This is the tread for a robot that crawls over wet glass panels. It goes on the back of a bought endless timing belt of EPDM rubber with aramid cords: pitch 10 mm, 92 teeth, 50 mm wide, with a ground back. The belt runs round two wheels 300 mm apart. Midway between them three pairs of load wheels, 56 mm in diameter and 65 mm apart, press on its lower run. Measured from a wheel's axis, its pitch line is at radius 50.9 mm and its back at 52. The two wheels' axles stand 57 mm above the glass, and that height is fixed. Side plates stand 5 mm from each edge of the belt.

One tread carries about 177 N and pushes 60 N uphill on a 20 degree slope, with water, grit and sun. It must not scratch glass or come off the belt. We need 2,000 a year.

The axle height leaves 57 - 52 = 5 mm for the tread. Rubber cured straight onto the belt's ground back needs no fasteners that could touch the glass, and EPDM stands sun and water. It is pressed in a mould with the belt inside.

Round a wheel the outer surface stretches by 57 / 50.9, or 12%. I therefore cut the tread into bars with a groove every 20 mm, above every second tooth. Each groove is 3 mm deep, 5 wide at the top and 3 at the floor. It opens on the wheel, lets water out sideways, and its sloping flanks release from the mould. Under it 2 mm of rubber still covers the belt.

The bars keep three quarters of the surface. Over the 300 mm between the axles that is about 11,000 mm², so 177 N presses with 0.016 MPa on average. The belt is flexible, though, and the load comes down in five places, under the two wheels and the three pairs of load wheels. If they share it evenly, each puts 177 / 5 = 35 N on about one bar of 15 x 50 mm. That is 0.05 MPa, still little for rubber and glass.

To push 60 N on the slope, the tread needs a friction of 60 / (177 x cos 20°) = 0.36. Dry rubber on glass gives more, but a film of water can take it lower. Bars cut from the same rubber must therefore be tried on wet, gritty glass at 20 degrees before the mould is made.

CAD program (CadQuery, mm):

```python
"""Track. The tread, which is vulcanised onto the back of the belt.

The origin lies on one wheel's axis, midway across the belt, and z runs along the axle.
AXLE_Z, the axle's height above the glass, is also the tread's outer radius."""

import math
import cadquery as cq

TRACK_PITCH, TRACK_TEETH, WHEEL_TEETH, TRACK_W = 10, 92, 32, 50
WHEELBASE = (TRACK_TEETH - WHEEL_TEETH) * TRACK_PITCH / 2
AXLE_Z = 57
TRACK_BACK = 52
TREAD_FLOOR = 54  # between the tread's bars


def belt_point(s, h, r1, r2, span):
    """The point that lies s along a belt's pitch line, clockwise from the top of its first wheel, and h outside it."""
    a = math.asin((r1 - r2) / span)
    run = span * math.cos(a)
    if s < run:
        return (r1 + h) * math.sin(a) + s * math.cos(a), (r1 + h) * math.cos(a) - s * math.sin(a)
    s -= run
    if s < r2 * (math.pi - 2 * a):
        t = math.pi / 2 - a - s / r2
        return span + (r2 + h) * math.cos(t), (r2 + h) * math.sin(t)
    s -= r2 * (math.pi - 2 * a)
    if s < run:
        return span + (r2 + h) * math.sin(a) - s * math.cos(a), -(r2 + h) * math.cos(a) - s * math.sin(a)
    t = a - math.pi / 2 - (s - run) / r1
    return (r1 + h) * math.cos(t), (r1 + h) * math.sin(t)


def track_loop(every, shape):
    """An outline round both wheels; shape lists (distance along the belt, radius) at every so many teeth."""
    r = WHEEL_TEETH * TRACK_PITCH / (2 * math.pi)
    return [belt_point((k + 0.5) * TRACK_PITCH + u, h - r, r, r, WHEELBASE) for k in range(0, TRACK_TEETH, every) for u, h in shape][::-1]


track = (
    cq.Workplane("XY")
    .workplane(offset=-TRACK_W / 2)
    .polyline(track_loop(2, [(-2.5, AXLE_Z), (-1.5, TREAD_FLOOR), (1.5, TREAD_FLOOR), (2.5, AXLE_Z), (10, AXLE_Z)]))
    .close()
    .moveTo(WHEELBASE / 2, 0)
    .slot2D(WHEELBASE + 2 * TRACK_BACK, 2 * TRACK_BACK)
    .extrude(TRACK_W)
)

result = track
```
